- Closes an opening in the floor of a robot's lamp housing, through which a technician reaches fuses and a plug.
- Opening: 200 × 90 mm. Datum: its centre.
- Two M4 studs, 10 mm long with their base, rise from the floor at x = ±113.
- A foam tape, 5 mm wide and 1.14 mm high when squeezed, runs round the opening. Its outer edge measures 220 × 110 mm.
- Room: pillars from x = ±148, and a circuit board from 60 mm on one long side.
- It must come off by hand, without tools, and press the tape evenly.
- No load but the tape.
- One per robot, 60 a year.

A flat plate is enough, provided it stays straight between only two fixings 226 mm apart. I use 3.04 mm 6061, which is eight times as stiff as 1.52 mm sheet, so the tape is still pressed in the middle of the long sides.

The plate measures 244 × 112 mm. That covers the tape's 220 × 110 mm outline and leaves 6.7 mm of metal beyond each stud's hole. It stays 4 mm clear of the circuit board and well inside the pillars.

The two 4.5 mm holes drop over the M4 studs, and thumb nuts hold it down. Tape and plate take 4.2 mm of the studs' height, so enough thread is left for the nuts. The 6 mm corners are for the hand that lifts it out. It is laser-cut in one pass, with no bends. Its cut edges are drawn square, but are then brushed round by 0.3 mm on both faces, because the laser leaves them sharp and bare hands lift the plate.

CAD program (FreeCAD, mm):

```python
"""Fuse cover."""

import FreeCAD as App
import Part
from FreeCAD import Vector

T_LID = 3.04
CLEAR = {3: 3.4, 4: 4.5, 5: 5.5, 6: 6.6, 8: 9, 12: 13}  # clearance holes


def opposite(points):
    """The points, then their twins half a turn round the middle."""
    return [*points, *[(-x, -y) for x, y in points]]


FUSE_COVER, COVER_STUDS = (244, 112), opposite([(113, 0)])


def holes(shape, points, d):
    box = shape.BoundBox
    drills = [Part.makeCylinder(d / 2, box.ZLength + 2, Vector(x, y, box.ZMin - 1)) for x, y in points]
    return shape.cut(drills)


def panel(length, width, thickness, r):
    plate = Part.makeBox(length, width, thickness, Vector(-length / 2, -width / 2, 0))
    corners = [e for e in plate.Edges if e.BoundBox.ZLength > thickness / 2]
    return plate.makeFillet(r, corners)


cover = panel(*FUSE_COVER, T_LID, 6)
cover = holes(cover, COVER_STUDS, CLEAR[4])

result = cover
Part.show(result)
```
